The lower shell of a pool-floor cleaner carries the wheels and holds the dirt. Heights are from the pool floor, plan positions from the centre.
- Four forks at 132 mm on ±X and ±Y: Ø40 discs up to 52.5, Ø14.2 stems that hook at 69, toothed keys of 3° pitch. The ±Y forks have three settings. Wheels Ø45 × 20.
- A pod, Ø114 at height 10 and widening 1° a side, fills the middle.
- Filter tray Ø306 at 57, notched 38 wide in to radius 147 at each latch; cover rim Ø330 at 60, clocked by 2 mm ribs on ±Y.
- Four latches on the diagonals: Ø3 × 34 pins at radius 158.8, height 43, 20 N each.
- Two steel stacks, 82 × 38 × 12, kept dry.
- Two floor inlets with 74 × 14 ports under flaps, each on three Ø3 tails 30 apart, and scrapers on 4.8 × 3.6 pegs 85 apart.
- Four drain flaps, each on two Ø3 tails 10 apart, with a 23 × 27 mesh screen glued inside the tub behind each.
- Holds 1.25 L; chlorine, sun; 50,000 a year.

So many interfaces in one shell, at this volume, point to a single injection moulding. I take ASA for the sun, with main walls of 3.5 mm.

The tub is a bowl with its flat bottom 10 mm above the floor. Four bays of 30.5 mm radius cut into it; a wheel's corner sweeps 24.6 mm, so about 6 mm stays free. Each bay has a flat at 45° with two drain windows. All four flats face the same way round, so the side cores that form them never cross.

The central well stands 0.5 mm off the pod all the way up. The fork sockets have slots for the keys, two teeth longer on ±Y to give the three settings.

The steel lies in two open boxes with 0.4 mm of play, ready for a welded lid. The latch pins press into pairs of lugs under the flange. Low ribs round the rim centre the filter and the cover, and two slotted walls accept the cover's clocking ribs.

The part in CadQuery (millimetres):

```python
"""Chassis."""

from math import asin, cos, degrees, hypot, radians, sin, tan
import cadquery as cq

WALL = 3.5
THIN = 2.5  # lighter walls: inlets, stem sockets, clocking walls and ballast boxes
DRAFT = 1
RIB_DRAFT = 0.6  # on ribs, bosses and bores
RIB = 2
COVE = WALL / 2
PLAY = 0.3  # between mouldings that move or slip together
PRESS = 0.06  # of a steel pin in a moulded hole; its diamond knurl, which stands 0.12 higher, is drawn plain
DIAGONALS = (45, 135, 225, 315)
RIM_R, RIM_Z = 165, 60
CLOCK_ANGLES = (90, 270)
BOTTOM_Z, BOTTOM_R = 10, 122
BOWL_R, BOWL_Z = 140, 24  # a point on the bowl's arc
BOWL_BLEND = 2
BOWL_COVE = 1  # inside it, and clear of the drains' screens
CREASE_R, CREASE_Z = 148.6, 40
TUB_R, TRAY_Z = 149, 57
TUB_DRAFT = 1.5
FLANGE_Z, FLANGE_R = 49, 158
BAND_Z, BAND_R = 54.5, 164.6
WHEEL_AT = 132  # all four wheels, from the centre
BAY_R, BAY_CORNER = 30.5, 17
BAY_FLAT, DRAIN_TURN = 28, 45  # the drain's seat in each bay, from the bay's middle
WELL_R = 57.5  # inside the well, at BOTTOM_Z
WELL_WALL = 3.6
GUIDE_RIBS = [a + s * 15 for a in DIAGONALS for s in (-1, 1)]  # centre the tray and the cover
GUIDE_Z = 64
CLOCK_R, CLOCK_L, CLOCK_Z = 154, 18, 70  # four walls, two of them slotted; a cover that is a quarter turn out stands on the others
LUG_GAP, LUG_T, LUG_Z, LUG_R, LUG_CORNER = 26, 4, 39, 163.6, 3.5
NOTCH_R = 150.6
HINGE_R, HINGE_Z, HINGE_D, HINGE_L = 158.8, 43, 3, 34  # the latch's pin
INTAKE_X, INTAKE_Y, INTAKE_L, INTAKE_W = 43, 85, 94, 24
INTAKE_Z = 28  # top of the intake's shaft
PORT_L, PORT_W, PORT_OFF = 74, 14, 2  # the opening under the intake flap
SCRAPER_OFF = 2.5  # from the middle of the intake
GRIP_AT, GRIP_L, GRIP_W, GRIP_Z = 42.5, 5, 3.8, 17  # the sockets for the scraper's pegs
TAIL_D = 3
INTAKE_TAILS, INTAKE_TAIL_OFF = (-30, 0, 30), -8.5
DRAIN_Z, DRAIN_H, DRAIN_SLOT, DRAIN_PITCH = 28, 21, 7.5, 9.5  # eight screened windows empty it in about 15 s
DRAIN_TAILS, DRAIN_TAIL_UP = (-5, 5), 16
BALLAST_AT, BALLAST_L, BALLAST_W, BALLAST_T, BALLAST_CORNER = 88, 82, 38, 4, 8
BALLAST_ANGLES, BALLAST_STACK, BALLAST_PLAY, BALLAST_TONGUE = (135, 315), 3, 0.4, 4.5  # stacked in two boxes that are welded shut
DISC_D = 40
DISC_Z = FLANGE_Z + WALL
STEM_D = 14.2
STEM_Z = 69
KEY_IN = 14
KEY_OUT = 19.8
KEY_TEETH = 7
KEY_TOOTH_H = 0.9
STEER = 3  # one tooth, from setting B to A or C: the tightest arc has a radius of 2.5 m
TRAY_R = 153
TRAY_NOTCH_W, TRAY_NOTCH_R = 38, 147
TRAY_PLAY, TRAY_NOTCH_PLAY = 0.6, 1.4  # to the guide ribs and to the latch housings
FLOOR_Z = BOTTOM_Z + WALL


def lean(height, angle=DRAFT):
    return height * tan(radians(angle))


def polar(radius, angle):
    return radius * cos(radians(angle)), radius * sin(radians(angle))


def turns(angles):
    return [cq.Location((0, 0, 0), (0, 0, 1), a) for a in angles]


def shifted(places, *points):
    """Each of the points, seen from each of the places."""
    return [place * cq.Location((x, y, 0)) for place in places for x, y in points]


def copies(body, places):
    """The body, repeated at all the places."""
    solids = body.solids().vals()
    return cq.Workplane(obj=cq.Compound.makeCompound([s.moved(place) for place in places for s in solids]))


def turned(*points):
    """A body of revolution about Z through (radius, z)."""
    return cq.Workplane("XZ").polyline(points).close().revolve(360, (0, 0, 0), (0, 1, 0))


def post(d, base, tip, angle=RIB_DRAFT):
    """A round boss or cored hole, d across at its base."""
    return turned((0, base), (d / 2, base), (d / 2 - lean(abs(tip - base), angle), tip), (0, tip))


def block(length, width, base, tip, angle=RIB_DRAFT, corner=0):
    """A rib, box or cored pocket, length by width at its base."""
    outline = cq.Sketch().rect(length, width)
    if corner:
        outline = outline.vertices().fillet(corner).reset()
    return cq.Workplane("XY").placeSketch(outline).extrude(tip - base, taper=angle).translate((0, 0, base))


def level(body, z, radius):
    """The edges that lie flat at that height, within that radius."""
    return body.edges().filter(lambda e: all(abs(p.z - z) < 0.01 and hypot(p.x, p.y) < radius for p in e.positions((0, 0.5, 1))))


def bay_places():
    """Left, right, front and rear; X points the way that the bay's drain looks."""
    return [place * cq.Location((0, 0, 0), (0, 0, 1), -DRAIN_TURN) for place in shifted(turns((180, 0, 270, 90)), (WHEEL_AT, 0))]


def tub_outline(z, inset=0):
    """The debris tub in plan, with its four wheel bays still round."""
    tub, bay, corner = TUB_R - inset, BAY_R + inset, BAY_CORNER - inset
    side = 2 * degrees(asin((BAY_R + BAY_CORNER) / 2 / WHEEL_AT))  # from a bay's middle to the centres of its corners

    def on_corner(a, s, way):
        x, y = polar(WHEEL_AT, a + s * side)
        dx, dy = polar(corner, a + s * way)
        return x + dx, y + dy

    outline = cq.Workplane("XY", origin=(0, 0, z)).moveTo(*polar(tub, -side))
    for a in (0, 90, 180, 270):
        outline = (
            outline
            .threePointArc(on_corner(a, -1, 0.75 * side - 45), on_corner(a, -1, side / 2 - 90))
            .threePointArc(polar(WHEEL_AT - bay, a), on_corner(a, 1, side / 2 - 90))
            .threePointArc(on_corner(a, 1, 0.75 * side - 45), polar(tub, a + side))
            .threePointArc(polar(tub, a + 45), polar(tub, a + 90 - side))
        )
    return outline.close().val()


def tub_prism(inset, base, tip, angle=DRAFT):
    """The tub's outline at height base, drawn up or down to tip and narrowing by its draft."""
    narrow = lean(abs(tip - base), angle)
    body = cq.Workplane(obj=cq.Solid.makeLoft([tub_outline(base, inset), tub_outline(tip, inset + narrow)], True))
    # the drains' flats
    flat = -BAY_FLAT - inset
    seat = (
        cq.Workplane("XZ")
        .polyline([(flat, base), (flat - narrow, tip), (flat - 10, tip), (flat - 10, base)])
        .close()
        .extrude(15, both=True)
    )
    return body.union(copies(seat, bay_places()))


def tub_body(inset=0, blend=0):
    foot, crease = (BOTTOM_R - 0.25 * inset, BOTTOM_Z + inset), (CREASE_R + 1 - 0.95 * inset, CREASE_Z + 2 + 0.3 * inset)
    body = (
        cq.Workplane("XZ")
        .moveTo(*foot)
        .threePointArc((BOWL_R - 0.75 * inset, BOWL_Z + 0.65 * inset), crease)
        .lineTo(CREASE_R + 2, RIM_Z + 1)
        .lineTo(0, RIM_Z + 1)
        .lineTo(0, BOTTOM_Z + inset)
        .close()
        .revolve(360, (0, 0, 0), (0, 1, 0))
        .intersect(tub_prism(inset, TRAY_Z, BOTTOM_Z - 1, TUB_DRAFT))
    )
    if blend:
        # all round the foot of the walls, but not where the bowl meets the flat bottom
        body = (
            body.edges()
            .filter(lambda e: e.BoundingBox().zmax < TRAY_Z - 1)
            .filter(lambda e: not (e.geomType() == "CIRCLE" and abs(e.radius() - foot[0]) < 0.01))
            .fillet(blend)
        )
    return body


def flange_body(inset=0):
    return turned((0, FLANGE_Z + inset), (FLANGE_R - 0.4 * inset, FLANGE_Z + inset), (BAND_R - inset, BAND_Z + 0.45 * inset), (RIM_R - inset, RIM_Z), (0, RIM_Z))


def fork_places():
    """The forks at the left, right, front and rear, and how many settings each has."""
    return [((-WHEEL_AT, 0, 0), 1), ((WHEEL_AT, 0, 0), 1), ((0, -WHEEL_AT, 0), 3), ((0, WHEEL_AT, 0), 3)]


def key_slot(teeth, play):
    """The slot for a fork's key, on -Y: a sector with teeth on its rim."""
    root, inner, half = KEY_OUT - KEY_TOOTH_H + play, KEY_IN - play / 2, teeth * STEER / 2 + 2 * play
    tooth = ((root, -0.4), (root + KEY_TOOTH_H, -0.13), (root + KEY_TOOTH_H, 0.13), (root, 0.4))
    rim = [polar(r, 270 + (k - (teeth - 1) / 2 + share) * STEER) for k in range(teeth) for r, share in tooth]
    return (
        cq.Workplane("XY", origin=(0, 0, DISC_Z))
        .polyline([polar(inner, 270 - half), *rim, polar(inner, 270 + half)])
        .threePointArc((0, -inner), polar(inner, 270 - half))
        .close()
        .extrude(WALL)
    )


def socket_room():
    """What a fork's disc and stem stand in."""
    disc, stem = DISC_D / 2 + 0.5, STEM_D / 2 + 0.2
    return turned((0, FLANGE_Z - 1), (disc + 0.1, FLANGE_Z - 1), (disc, DISC_Z), (stem + 0.6, DISC_Z), (stem, DISC_Z + 0.8),
                  (stem - lean(STEM_Z - DISC_Z, RIB_DRAFT), STEM_Z), (0, STEM_Z))


def intake_places():
    return shifted(turns((180, 0)), (INTAKE_X, INTAKE_Y))


def drain_places():
    """On the flat of each bay, Z out of the wall and Y up it."""
    seat = (
        cq.Location((-BAY_FLAT - lean(TRAY_Z - DRAIN_Z, TUB_DRAFT), 0, DRAIN_Z))
        * cq.Location((0, 0, 0), (0, 1, 0), 90 + TUB_DRAFT)
        * cq.Location((0, 0, 0), (0, 0, 1), 90)
    )
    return [bay * seat for bay in bay_places()]


def hinge_places():
    """On each latch's pin."""
    return [turn * cq.Location((HINGE_R, 0, HINGE_Z)) for turn in turns(DIAGONALS)]


def ballast_places():
    return [place * cq.Location((0, 0, 0), (0, 0, 1), 90) for place in shifted(turns(BALLAST_ANGLES), (BALLAST_AT, 0))]


def ballast_block(grow, base, tip):
    return block(BALLAST_L + 2 * grow, BALLAST_W + 2 * grow, base, tip, RIB_DRAFT, BALLAST_CORNER + grow)


BALLAST_LID_Z = FLOOR_Z + BALLAST_STACK * BALLAST_T + BALLAST_TONGUE
BALLAST_MOUTH = BALLAST_PLAY + lean(BALLAST_LID_Z - FLOOR_Z, RIB_DRAFT)

near, far = TRAY_R + TRAY_PLAY, RIM_R - WALL - PLAY
guide = (
    cq.Workplane("XZ")
    .polyline([(near, DISC_Z - 1), (near + 0.2, RIM_Z), (near + 3, GUIDE_Z), (far - 1.2, GUIDE_Z), (far, RIM_Z), (far + 0.6, RIM_Z), (far + 0.6, BAND_Z), (FLANGE_R - 1, DISC_Z - 1)])
    .close()
    .extrude(RIB, both=True)
    .intersect(block(20, RIB, DISC_Z - 1, GUIDE_Z + 1).translate((FLANGE_R, 0, 0)))
)

lug = block(LUG_R - TUB_R + 3, LUG_T + 1.2, BAND_Z, LUG_Z).edges("<Z").edges(">X").fillet(LUG_CORNER)

half = RIB / 2 + 0.2
slot = (
    cq.Workplane("YZ")
    .polyline([(-half, RIM_Z - 1), (half, RIM_Z - 1), (half + 0.1, CLOCK_Z - 5), (half + 3, CLOCK_Z), (-half - 3, CLOCK_Z), (-half - 0.1, CLOCK_Z - 5)])
    .close()
    .extrude(THIN, both=True)
)

shafts = copies(block(INTAKE_L + 2 * THIN, INTAKE_W + 2 * THIN, BOTTOM_Z, INTAKE_Z, DRAFT), intake_places()).intersect(tub_body(WALL / 2))

# two windows, and the holes for the flap's tails; they widen outward by more than the wall leans
drain_windows = copies(
    block(DRAIN_SLOT + 0.3, DRAIN_H + 0.3, 1, -WALL - 1, TUB_DRAFT + DRAFT, 1.5),
    shifted(drain_places(), (-DRAIN_PITCH / 2, 0), (DRAIN_PITCH / 2, 0)),
)
drain_tails = copies(
    post(TAIL_D + 2 * lean(WALL + 1, TUB_DRAFT + DRAFT), 1, -WALL - 1, TUB_DRAFT + DRAFT),
    shifted(drain_places(), *[(x, DRAIN_TAIL_UP) for x in DRAIN_TAILS]),
)

chassis = flange_body().union(tub_body(0, BOWL_BLEND).intersect(post(2 * RIM_R, BOTTOM_Z, FLANGE_Z + 1, 0)))
chassis = level(chassis, FLANGE_Z, FLANGE_R - 3).fillet(COVE)
diagonals = turns(DIAGONALS)
chassis = (
    chassis
    .union(copies(lug, shifted(diagonals, *[((LUG_R + TUB_R - 3) / 2, s * (LUG_GAP + LUG_T - 1) / 2) for s in (-1, 1)])))
    .cut(flange_body(WALL))
    .union(tub_prism(0.15, FLANGE_Z + 1, TRAY_Z))
    .cut(tub_body(WALL, BOWL_COVE))
    .union(copies(guide, turns(GUIDE_RIBS)))
)

# the walls that clock the cover
chassis = (
    chassis
    .union(copies(block(THIN, CLOCK_L, DISC_Z - 1, CLOCK_Z), shifted(turns((0, 90, 180, 270)), (CLOCK_R, 0))))
    .cut(copies(slot, shifted(turns(CLOCK_ANGLES), (CLOCK_R, 0))))
)

# latch housings, set back from the tray's notches
chassis = (
    chassis
    .union(copies(block(RIM_R - NOTCH_R, LUG_GAP + 2 * WALL, BAND_Z + 0.5, RIM_Z),
                  shifted(diagonals, ((NOTCH_R - WALL + RIM_R - WALL) / 2, 0))))
    .cut(copies(block(2 * WALL + 0.6, TRAY_NOTCH_W, RIM_Z, TRAY_Z, 6),
                shifted(diagonals, (TRAY_NOTCH_R + TRAY_NOTCH_PLAY - WALL, 0))))
    .union(copies(block(FLANGE_R - NOTCH_R + WALL, LUG_GAP + 2 * WALL, DISC_Z - 1, BAND_Z + 0.5, 0),
                  shifted(diagonals, ((NOTCH_R - WALL + FLANGE_R) / 2, 0))))
    .union(copies(block(RIM_R - WALL - FLANGE_R, LUG_GAP + 2 * WALL, DISC_Z - 1, BAND_Z + 0.5, 0),
                  shifted(diagonals, ((FLANGE_R + RIM_R - WALL) / 2, 0))))
    # the room between a latch's lugs
    .cut(copies(block(30, LUG_GAP, LUG_Z - 1, RIM_Z), shifted(diagonals, (NOTCH_R + 15, 0))))
    .cut(copies(block(2 * WALL, LUG_GAP, LUG_Z - 1, BAND_Z), shifted(diagonals, (TUB_R + WALL, 0))))
    .cut(copies(cq.Workplane("XZ").circle((HINGE_D - PRESS) / 2).extrude((HINGE_L + 4) / 2, both=True), hinge_places()))
)

# the well that takes the pod's foot
chassis = chassis.union(post(2 * (WELL_R + WELL_WALL), FLOOR_Z - 1, TRAY_Z, RIB_DRAFT))
chassis = level(chassis, FLOOR_Z, WELL_R + WELL_WALL + 1).fillet(COVE)
chassis = chassis.cut(post(2 * (WELL_R + lean(RIM_Z - BOTTOM_Z)), RIM_Z, BOTTOM_Z - 1, DRAFT))

# fork sockets and the slots for their keys
for place, settings in fork_places():
    chassis = (
        chassis
        .union(post(DISC_D + 1 + 2 * WALL, DISC_Z - 1, DISC_Z + WALL, DRAFT).translate(place))
        .union(post(STEM_D + 2 * THIN + 0.4, DISC_Z + WALL, STEM_Z).translate(place))
        .cut(socket_room().translate(place))
        .cut(key_slot(KEY_TEETH + settings - 1, PLAY).translate(place))
    )

# intakes, with the scrapers' sockets and the flaps' seats
intakes = intake_places()
chassis = (
    chassis
    .union(shafts)
    .cut(copies(block(INTAKE_L, INTAKE_W, BOTTOM_Z, INTAKE_Z - THIN, DRAFT), intakes))
    .union(copies(block(GRIP_L + 2 * RIB + 1, GRIP_W + 2 * RIB, INTAKE_Z - 1, GRIP_Z),
                  shifted(intakes, *[(s * (GRIP_AT + 0.5), SCRAPER_OFF) for s in (-1, 1)])))
    .cut(copies(block(GRIP_L, GRIP_W, GRIP_Z, INTAKE_Z, 0.5),
                shifted(intakes, *[(s * GRIP_AT, SCRAPER_OFF) for s in (-1, 1)])))
    .cut(copies(block(PORT_L, PORT_W, INTAKE_Z - WALL, INTAKE_Z + 1, DRAFT, 2), shifted(intakes, (0, PORT_OFF))))
    .cut(copies(post(TAIL_D, INTAKE_Z - WALL, INTAKE_Z + 1, 0), shifted(intakes, *[(x, INTAKE_TAIL_OFF) for x in INTAKE_TAILS])))
    .cut(drain_windows)
    .cut(drain_tails)
)

# the ballast's boxes
chassis = (
    chassis
    .union(copies(ballast_block(BALLAST_PLAY + THIN, FLOOR_Z, BALLAST_LID_Z), ballast_places()))
    .cut(copies(ballast_block(BALLAST_MOUTH, BALLAST_LID_Z, FLOOR_Z), ballast_places()))
)

result = chassis
```
